A 38 g toy quadcopter needs the lower half of its body, on which it also lands; 200,000 a year. Heights count from the floor, x and y from the centre axis, nose toward −y. Four upright motors, 6 mm across, stand on a 44 mm square with their lower ends at 7.2 mm, and each lifts with up to 0.16 N. The upper half meets this one at 14 mm; on both sides of each motor, across the arm, it offers a bar to hold, 4.7 mm from the motor's axis, and it has screw bosses at x ±13.9, y 2.5. A circuit board lies at 17.5 mm, with holes at x ±13, y −4. A battery 21.5 mm wide slides in from the rear, underside at 5.3 mm, and stops at y −13; below it hang a guide, 9.7 × 0.8 mm, and a 0.7 mm bump ending at y −8.1. It must come free below 12 N. Its nose, 13.8 mm wide, reaches on to y −15.3, where it meets a plug that hangs from the board, with its back at y −17.5. Each motor has two 0.5 mm leads, which leave it below and run through its arm to the board. Two 0.4 mm leads for a ring of lights share the rear left arm, pass under the motor there and go on outward.

The shell must grip motors and battery without extra pieces, so it is moulded in PP, which bends without breaking. Walls are 0.8 mm.

Each motor cup is bored to 5.91 mm for the 6 mm can. Two windows slit it, so that it springs onto the can, and four ribs carry the can at 7.2 mm. Above the windows stand tabs with barbs that hook about 0.3 mm over the upper half's bars. The two mould halves meet in the windows, and the barbs lie open from below, so no side core is needed. A small foot stands under each cup.

The battery rests on two rails, 10.1 mm apart, with its guide between them. A leaf cut free in the belly, 7.6 mm wide and 1.4 mm thick, carries a tooth 9 mm from its root, which catches 0.55 mm behind the bump. The rails' ends slope, to lift a battery that comes in low. Behind y = 7 the belly is open for a fingertip.

The model, in FreeCAD:

```python
"""Lower shell."""

import math

import FreeCAD as App
import Part
from FreeCAD import Vector

MOTOR_PITCH = 44  # side of the rotor square
MOTOR_R = MOTOR_PITCH / math.sqrt(2)
ARM_ANGLES = {"rear left": 45, "rear right": 135, "front right": 225, "front left": 315}
SEAM_Z = 14  # frame and lower shell meet here
WALL = 0.8
DRAFT, SHUT_OFF = 1, 3  # degrees; the second where steel shuts on steel
EGG_HALF_W, EGG_FRONT, EGG_REAR, EGG_HALF_H = 18, 21, 25.5, 12  # measured from the crown's axis and the seam
EGG_Y = -1.6  # the body's crown
EGG_TAPER = 0.03  # the tail is slimmer than the nose
BELLY_H, BELLY_FULLNESS = 13, (3, 2.4, 2.6)  # superellipse powers of side, front and rear
ARM_R, ARM_BLEND, ARM_ROOT_R = 3.1, 1, 24
CLIP_R, CLIP_GAP = 24.3, 1  # a slotted wall in each arm grips the leads and keeps them under the seam
MOTOR_D, MOTOR_L, MOTOR_FACE_Z = 6, 15, 22.2
MOTOR_END_Z = MOTOR_FACE_Z - MOTOR_L
LOOP_OUT = 5.4
CUP_R, CUP_LOW_R, CUP_LOW_Z = 3.9, 3.7, 3.1
CUP_GRIP, CUP_GRIP_Z, CUP_MOUTH_R = 0.09, 10, 3.15  # the slit cup springs onto the can
CUP_WINDOW_Z = (6.8, 10.5)
TAB_W, TAB_IN, TAB_T, TAB_TOP_Z = 2.4, 3.92, 0.7, 15.6
BARB, BARB_PLAY = 0.4, 0.15
CHEEK_T, CHEEK_Z = 0.7, (6, 11.8)
FOOT_D = 2.6
DUCT_W, DUCT_OUT = 1.9, 3.9  # the motor leads rise here from under the can
LIGHT_ARM = "rear left"  # its cup has a second duct, so that the light's leads pass under the can and out
OUTLET_W, OUTLET_H = 1.2, 1  # they leave that duct below the seam
RING_D = 120
PACK_W = 21.5
PACK_H = 12
PACK_L = 39
PACK_Y, PACK_Z, PACK_PLAY = 23.7, 5.3, 0.2
CAP_L = 6.7
PACK_NOSE_W, PACK_NOSE_L = 13.8, 2.3
LEAD_IN = 30
GUIDE_W, GUIDE_H = 9.7, 0.8
BUMP_W, BUMP_H, BUMP_TO = 4.8, 0.7, 35.1
BUMP_L = 3.3
CONTACT_Z = 7
SOCKET_W = 4.4
SOCKET_H = 2.4
SHROUD_T = 0.65
SHROUD_PLAY = 0.05
BAY_HALF_W = PACK_W / 2 + PACK_PLAY
BAY_TOP_Z = PACK_Z + PACK_H + PACK_PLAY
BAY_FRONT_Y = PACK_Y - PACK_L + PACK_NOSE_L
BAY_REAR_Y = PACK_Y - CAP_L - PACK_PLAY
RAIL_X, RAIL_LEAD = GUIDE_W / 2 + PACK_PLAY, 1
SCOOP_Y = 7  # from here back the belly is open between the rails, so that a fingertip gets in front of the cap's lip
DETENT_Y, DETENT_CATCH = PACK_Y - BUMP_TO + BUMP_L - 0.1, 0.55  # a tooth behind the battery's bump
LEAF_W, LEAF_L, LEAF_T, LEAF_END, LEAF_SLOT = 7.6, 9, 1.4, 1.1, 1  # the tooth stands on a leaf of the belly
LEAF_ROOT_Y = DETENT_Y - LEAF_L
LEAF_TOP_Z = 8
TAIL_FLARE_Y, TAIL_FLARE = 11, 2.5  # from here back the bay's walls lean that many degrees, for the mould's shut-off
BELLY_VENTS, BELLY_VENT_SIZE, BELLY_VENT_PITCH, BELLY_VENT_Y = 3, (7, 1.3), 3, 0
PILOT_D, CLEAR_D, BOSS_D, WELL_D, SEAT_T = 1.1, 1.6, 2.9, 3.1, 0.9
BOARD_PILOT_L = 10
SHELL_SCREWS = [(-13.9, 2.5), (13.9, 2.5)]
BOARD_SCREWS = [(-13, -4), (13, -4)]
BOARD_Z = BAY_TOP_Z
SHROUD_W, SHROUD_H = (size + 2 * (SHROUD_PLAY + SHROUD_T) for size in (SOCKET_W, SOCKET_H))
PIN_DROP = BOARD_Z - PACK_Z - CONTACT_Z
PLUG_SIZE = (SHROUD_W, 2, PIN_DROP + SHROUD_H / 2)
PLUG_Y = PACK_Y - PACK_L - PACK_PLAY - PLUG_SIZE[1] / 2


def lean(height, angle=DRAFT):
    """What a drafted wall gains over that height."""
    return height * math.tan(math.radians(angle))


def polar(radius, angle):
    return radius * math.cos(math.radians(angle)), radius * math.sin(math.radians(angle))


def around(shape, count, start=0):
    """Copies of a shape, evenly turned about z."""
    return [shape.rotated(Vector(0, 0, 0), Vector(0, 0, 1), start + i * 360 / count) for i in range(count)]


def on_arms(shape):
    return around(shape, len(ARM_ANGLES), ARM_ANGLES["rear left"])


def polygon(points):
    """A face with those corners."""
    return Part.Face(Part.makePolygon([*points, points[0]]))


def rounded(x0, x1, y0, y1, radius, z=0):
    """The outline of a rectangle with rounded corners."""
    r, k = radius, radius * (1 - math.sqrt(0.5))

    def line(xa, ya, xb, yb):
        return Part.LineSegment(Vector(xa, ya, z), Vector(xb, yb, z)).toShape()

    def arc(xa, ya, xm, ym, xb, yb):
        return Part.Arc(Vector(xa, ya, z), Vector(xm, ym, z), Vector(xb, yb, z)).toShape()

    return Part.Wire([
        line(x0 + r, y0, x1 - r, y0),
        arc(x1 - r, y0, x1 - k, y0 + k, x1, y0 + r),
        line(x1, y0 + r, x1, y1 - r),
        arc(x1, y1 - r, x1 - k, y1 - k, x1 - r, y1),
        line(x1 - r, y1, x0 + r, y1),
        arc(x0 + r, y1, x0 + k, y1 - k, x0, y1 - r),
        line(x0, y1 - r, x0, y0 + r),
        arc(x0, y0 + r, x0 + k, y0 + k, x0 + r, y0),
    ])


def egg(inset=0):
    """The half of the body below the seam, that far inside its skin."""
    sections = []
    for latitude in (0, 10, 20, 30, 40, 50, 60, 70, 79, 86):
        rise = math.sin(math.radians(latitude))
        side, front, rear = (
            (size - inset) * (1 - rise**n) ** (1 / n) * (1 - 0.02 * rise * (1 - rise))
            for size, n in zip((EGG_HALF_W, EGG_FRONT, EGG_REAR), BELLY_FULLNESS)
        )
        z = SEAM_Z - rise * (BELLY_H - inset)
        turns = [polar(1, angle) for angle in range(90, 450, 30)]
        points = [
            Vector(side * c * (1 - EGG_TAPER * s), EGG_Y + s * (rear + front) / 2 + s * s * (rear - front) / 2, z)
            for c, s in turns
        ]
        curve = Part.BSplineCurve()
        curve.interpolate(Points=points, PeriodicFlag=True, Parameters=[float(i) for i in range(len(points) + 1)])
        sections.append(Part.Wire([curve.toShape()]))
    return Part.makeLoft(sections, True, False, False, 8)


def arm(radius, start=MOTOR_R / 2, end=MOTOR_R):
    """The lower half of a round arm, from inside the body to the motor's axis."""
    left, low, right = Vector(start, -radius, SEAM_Z), Vector(start, 0, SEAM_Z - radius), Vector(start, radius, SEAM_Z)
    outline = Part.Wire([Part.Arc(left, low, right).toShape(), Part.LineSegment(right, left).toShape()])
    return Part.Face(outline).extrude(Vector(end - start, 0, 0))


def body_shell():
    """The lower half of the hollow body, with the blended roots of its four arms."""
    shell = egg().multiFuse(on_arms(arm(ARM_R, end=ARM_ROOT_R))).removeSplitter()
    roots = [
        edge
        for face in shell.Faces if type(face.Surface) is Part.Cylinder
        for edge in face.Edges if type(edge.Curve) is Part.BSplineCurve
    ]
    shell = shell.makeFillet(ARM_BLEND, roots)
    return shell.cut(egg(WALL)).cut(on_arms(arm(ARM_R - WALL)))


def prism(points, width, plane="XZ", draft=0, at=SEAM_Z):
    """An outline on that plane, extruded evenly to both sides. With draft it has that width at that height, and widens upward."""
    half = width / 2 + abs(draft)
    if plane == "YZ":
        block = polygon([Vector(-half, y, z) for y, z in points]).extrude(Vector(2 * half, 0, 0))
    else:
        block = polygon([Vector(x, -half, z) for x, z in points]).extrude(Vector(0, 2 * half, 0))
    if draft:
        low, high = (width / 2 + lean(way * EGG_HALF_H, draft) for way in (-1, 1))
        corners = [(-low, at - EGG_HALF_H), (low, at - EGG_HALF_H), (high, at + EGG_HALF_H), (-high, at + EGG_HALF_H)]
        block = block.common(polygon([Vector(-RING_D, y, z) for y, z in corners]).extrude(Vector(2 * RING_D, 0, 0)))
    return block


def turned(points):
    """An outline of (radius, z), revolved about z from the -x side."""
    return polygon([Vector(-r, 0, z) for r, z in points]).revolve(Vector(0, 0, 0), Vector(0, 0, 1), 360)


def rib(x0, x1, y0, y1, top, depth, angle=DRAFT / 2):
    """A drafted block with that top face; a negative depth makes it hang from above."""
    x, y = (x0 + x1) / 2, (y0 + y1) / 2
    sections = []
    for z, more in ((top, 0), (top - depth, lean(abs(depth), angle))):
        w, h = abs(x1 - x0) / 2 + more, abs(y1 - y0) / 2 + more
        corners = [Vector(x - w, y - h, z), Vector(x + w, y - h, z), Vector(x + w, y + h, z), Vector(x - w, y + h, z)]
        sections.append(Part.makePolygon([*corners, corners[0]]))
    return Part.makeLoft(sections, True, True)


def post(diameter, end, depth):
    """A drafted round post with that end."""
    return turned([(0, end), (diameter / 2, end), (diameter / 2 + lean(depth, DRAFT / 2), end - depth), (0, end - depth)])


def pilot(mouth, depth):
    """Hole for a thread-forming screw, with its lead-in."""
    lead = 0.2
    return turned([(0, mouth), (PILOT_D / 2 + lead, mouth), (PILOT_D / 2, mouth - lead), (PILOT_D / 2 - lean(depth, 0.6), mouth - depth), (0, mouth - depth)])


def bay_mouth():
    """The opening in the tail for the battery."""
    return rib(-BAY_HALF_W, BAY_HALF_W, BAY_FRONT_Y, 2 * PACK_Y, PACK_Z, PACK_Z - BOARD_Z - 1)


def duct(grow):
    """The upright way for leads on the cup's inner side, that far outside its hollow."""
    low = CUP_LOW_Z + 1 + WALL - grow
    sections = []
    for z in (low, SEAM_Z):
        more = grow + lean(z - low)
        sections.append(rounded(-DUCT_OUT - more, -0.5, -DUCT_W / 2 - more, DUCT_W / 2 + more, 0.3 + more, z))
    return Part.makeLoft(sections, True)


def rim(body, radius):
    """The round edges of that radius."""
    return [e for e in body.Edges if type(e.Curve) is Part.Circle and abs(e.Curve.Radius - radius) < 1e-5]


def cup(ducts):
    """The lower half of a pod with its foot and lead ducts, before it is bored."""
    body = turned([(0, 0), (FOOT_D / 2 - 0.05, 0), (FOOT_D / 2 + 0.05, CUP_LOW_Z), (CUP_LOW_R, CUP_LOW_Z), (CUP_R, SEAM_Z), (0, SEAM_Z)])
    body = body.makeFillet(1, rim(body, CUP_LOW_R))
    body = body.makeFillet(0.4, rim(body, FOOT_D / 2 - 0.05))
    return body.multiFuse(around(duct(WALL), ducts)).removeSplitter()


def lead_outlet():
    """A notch in the rim of the outer duct."""
    return rib(MOTOR_D / 2, DUCT_OUT + 2 * WALL, -OUTLET_W / 2, OUTLET_W / 2, SEAM_Z - OUTLET_H, -OUTLET_H, SHUT_OFF)


def cup_room(ducts):
    grip, floor = (MOTOR_D - CUP_GRIP) / 2, CUP_LOW_Z + WALL
    room = turned([
        (0, WALL), (FOOT_D / 2 - WALL, WALL), (FOOT_D / 2 - WALL + 0.05, floor), (grip - 0.5, floor), (grip - 0.1, floor + 0.4),
        (grip, MOTOR_END_Z), (grip, CUP_GRIP_Z), (CUP_MOUTH_R - 0.08, CUP_GRIP_Z + 0.2), (CUP_MOUTH_R, SEAM_Z - 0.4), (CUP_MOUTH_R + 0.1, SEAM_Z), (0, SEAM_Z),
    ])
    ways = around(duct(0), ducts)
    if ducts > 1:
        ways.append(lead_outlet())
    room = room.multiFuse(ways).removeSplitter()
    # the can stands on these
    stand = rib(MOTOR_D / 2 - 0.7, MOTOR_D / 2 + 0.2, -WALL / 2, WALL / 2, MOTOR_END_Z, MOTOR_END_Z - CUP_LOW_Z, DRAFT)
    return room.cut(around(stand, 4, 45))


def cup_slot():
    """The cup is open behind each tab; below the tab that leaves a window."""
    low, high = CUP_WINDOW_Z
    sill = CUP_LOW_R + (CUP_R - CUP_LOW_R) * (low - CUP_LOW_Z) / (SEAM_Z - CUP_LOW_Z)
    return prism([(MOTOR_D / 3, low), (sill + 0.01, low), (TAB_IN, high), (TAB_IN + lean(TAB_TOP_Z - high), TAB_TOP_Z), (MOTOR_D / 3, TAB_TOP_Z)], TAB_W, draft=DRAFT, at=low)


def cup_tab():
    """A springy tab with its barb, carried by two cheeks."""
    out, catch = TAB_IN + TAB_T, SEAM_Z + BARB_PLAY
    low, high = CHEEK_Z
    head = CUP_WINDOW_Z[1]
    cheeks = prism([(MOTOR_D / 2, low), (CUP_LOW_R - 0.3, low), (out - 0.12, low + 1), (out, high), (MOTOR_D / 2, high)], TAB_W + 2 * CHEEK_T, draft=DRAFT, at=low)
    gap = prism([(CUP_LOW_R - 0.4, low - 1), (LOOP_OUT, low - 1), (LOOP_OUT, head), (CUP_LOW_R - 0.4, head)], TAB_W - 0.1, draft=-DRAFT, at=head)
    tab = prism([
        (TAB_IN - 0.1, high), (out, high), (out + 0.02, catch), (out + BARB, catch), (out + BARB, catch + 0.3), (out - 0.05, TAB_TOP_Z), (TAB_IN - 0.1, TAB_TOP_Z),
    ], TAB_W - 0.05, draft=-DRAFT, at=high)
    return cheeks.cut(gap).fuse(tab).removeSplitter()


def bay_ramp():
    """The ends of the rails and of the bay's floor slope away, and lift a module that comes in low."""
    start, low = BAY_REAR_Y - RAIL_LEAD / lean(1, LEAD_IN), PACK_Z - RAIL_LEAD
    return prism([(start, PACK_Z), (BAY_REAR_Y, low), (2 * PACK_Y, low), (2 * PACK_Y, PACK_Z + 1), (start, PACK_Z + 1)], 2 * BAY_HALF_W - 0.1, "YZ")


def tail_cuts():
    """Where the battery, the lip of its cap and the finger that pulls it pass through the lower shell."""
    scoop = Part.Face(rounded(-RAIL_X + 0.05, RAIL_X - 0.05, SCOOP_Y, SCOOP_Y + PACK_Y, RAIL_X - 1))
    return [
        rib(-BAY_HALF_W, BAY_HALF_W, TAIL_FLARE_Y, 2 * PACK_Y, PACK_Z, PACK_Z - SEAM_Z, TAIL_FLARE),
        rib(-BAY_HALF_W + 0.15, BAY_HALF_W - 0.15, BAY_REAR_Y - 0.1, 2 * PACK_Y, 0, -PACK_Z - 1),
        bay_ramp(),
        scoop.extrude(Vector(0, 0, PACK_Z + 1)),
    ]


def ducts_of(name):
    return 2 if name == LIGHT_ARM else 1


def shell_leg(ducts):
    """Arm trough and pod cup along +x."""
    axis = Vector(MOTOR_R, 0, 0)
    clips = [rib(CLIP_R, CLIP_R + WALL, side * CLIP_GAP / 2, side * ARM_R, SEAM_Z - 0.2, ARM_R) for side in (-1, 1)]
    trough = arm(ARM_R - WALL).cut(clips)
    leg = arm(ARM_R, ARM_ROOT_R).fuse(cup(ducts).translated(axis)).removeSplitter()
    leg = leg.cut(trough)
    leg = leg.multiFuse([tab.translated(axis) for tab in around(cup_tab(), 2, 90)]).removeSplitter()
    leg = leg.cut([slot.translated(axis) for slot in around(cup_slot(), 2, 90)])
    return leg.cut(cup_room(ducts).translated(axis)).removeSplitter()


def bay_ribs():
    """Walls, rails, stops and detent of the battery bay, and the screw posts"""
    depth, prop_x = BELLY_H + 4, PACK_NOSE_W / 2 + 0.7
    above = Part.makeBox(2 * EGG_HALF_W, 2 * BAY_REAR_Y, depth, Vector(-EGG_HALF_W, -BAY_REAR_Y, SEAM_Z))
    room = egg(WALL / 2).fuse(above).removeSplitter()
    ribs = []
    for side in (-1, 1):
        wall_in, wall_out = side * (BAY_HALF_W - 0.2), side * (BAY_HALF_W + WALL + 0.15)
        ribs += [
            rib(wall_in, side * (BAY_HALF_W + WALL + 0.1), BAY_FRONT_Y, PACK_Y, SEAM_Z, depth - 3),
            rib(wall_in, wall_out, BAY_FRONT_Y - WALL, TAIL_FLARE_Y - WALL, BOARD_Z, depth),
            rib(side * (PACK_NOSE_W / 2 + 0.6), wall_out, BAY_FRONT_Y - WALL, BAY_FRONT_Y + 0.2, BOARD_Z, depth),
            rib(side * prop_x, side * (prop_x + WALL), -EGG_REAR, BAY_FRONT_Y - WALL / 2, SEAM_Z, BELLY_H),  # props the stop
            rib(wall_in, wall_out + side * 0.3, TAIL_FLARE_Y - 0.5, PACK_Y, SEAM_Z, depth - 3),
            rib(side * RAIL_X, side * (RAIL_X + WALL), BAY_FRONT_Y + 0.5, PACK_Y, PACK_Z, PACK_Z),
        ]
    for x, y in BOARD_SCREWS:
        turn = 0 if x > 0 else 180  # the post's seam edge lies in the bay's wall
        ribs.append(post(BOSS_D, BOARD_Z, depth).rotated(Vector(0, 0, 0), Vector(0, 0, 1), turn).translated(Vector(x, y, 0)))
    for x, y in SHELL_SCREWS:
        ribs += [
            post(WELL_D + 2 * WALL, SEAM_Z, BELLY_H).translated(Vector(x, y, 0)),
            rib(x, math.copysign(EGG_HALF_W - 0.1, x), y - WELL_D / 2, y + WELL_D / 2, SEAM_Z, BELLY_H),
        ]
    crest = PACK_Z - GUIDE_H - BUMP_H + DETENT_CATCH
    tooth = [(-0.05, -4), (0, 0), (0.25, 0), (WALL + 0.05, -0.45), (WALL + 0.1, -4)]
    ribs.append(prism([(DETENT_Y + y, crest + z) for y, z in tooth], BUMP_W, "YZ"))
    ribs.append(rib(-WALL / 2, WALL / 2, -EGG_REAR, PLUG_Y - PLUG_SIZE[1] / 2 - 0.1, SEAM_Z, BELLY_H))  # backs the plug
    ribs.append(rib(-prop_x - WALL / 2, prop_x + WALL / 2, LEAF_ROOT_Y - WALL - 0.1, LEAF_ROOT_Y - 0.1, LEAF_TOP_Z, LEAF_TOP_Z))  # holds the leaf's root
    leaf = rib(-(LEAF_W + LEAF_SLOT) / 2, (LEAF_W + LEAF_SLOT) / 2, LEAF_ROOT_Y - WALL / 2, DETENT_Y + LEAF_END + LEAF_SLOT / 2, LEAF_TOP_Z - 1, LEAF_TOP_Z)
    leaf = leaf.cut(egg(LEAF_T))
    bay = ribs[0].multiFuse([*ribs[1:], leaf]).removeSplitter()
    bay = bay.cut([pilot(BOARD_Z, BOARD_PILOT_L).translated(Vector(x, y, 0)) for x, y in BOARD_SCREWS])
    return bay.common(room)


def screw_well():
    height = 2 * SEAT_T + 1
    hole = Part.makeCylinder(CLEAR_D / 2, height, Vector(0, 0, SEAM_Z - height / 2))
    return post(WELL_D, SEAM_Z - SEAT_T, BELLY_H).fuse(hole).removeSplitter()


def belly_vents():
    """Vent slots, and the slot that frees the detent's leaf"""
    around_leaf = Part.makeBox(LEAF_W + 2 * LEAF_SLOT, LEAF_L + LEAF_END + LEAF_SLOT, LEAF_TOP_Z, Vector(-LEAF_W / 2 - LEAF_SLOT, LEAF_ROOT_Y, 0))
    leaf = Part.makeBox(LEAF_W, LEAF_L + LEAF_END, LEAF_TOP_Z, Vector(-LEAF_W / 2, LEAF_ROOT_Y, 0))
    vents = [around_leaf.cut(leaf)]
    length, width = BELLY_VENT_SIZE
    r, end = width / 2, length / 2
    for i in range(BELLY_VENTS):
        y = BELLY_VENT_Y + (i - (BELLY_VENTS - 1) / 2) * BELLY_VENT_PITCH
        a, b = Vector(r - end, y - r, 0), Vector(end - r, y - r, 0)
        c, d = Vector(end - r, y + r, 0), Vector(r - end, y + r, 0)
        slot = Part.Wire([
            Part.LineSegment(a, b).toShape(),
            Part.Arc(b, Vector(end, y, 0), c).toShape(),
            Part.LineSegment(c, d).toShape(),
            Part.Arc(d, Vector(-end, y, 0), a).toShape(),
        ])
        vents.append(Part.Face(slot).extrude(Vector(0, 0, LEAF_TOP_Z)))
    return vents


def make_lower_shell():
    """Belly with the battery bay, arm troughs, pod cups and feet."""
    shell = body_shell().fuse(bay_ribs()).removeSplitter()
    wells = [screw_well().translated(Vector(x, y, 0)) for x, y in SHELL_SCREWS]
    shell = shell.cut([bay_mouth(), *tail_cuts(), *belly_vents(), *wells])
    legs = [shell_leg(ducts_of(name)).rotated(Vector(0, 0, 0), Vector(0, 0, 1), angle) for name, angle in ARM_ANGLES.items()]
    return shell.multiFuse(legs).removeSplitter()


result = make_lower_shell()
Part.show(result)
```
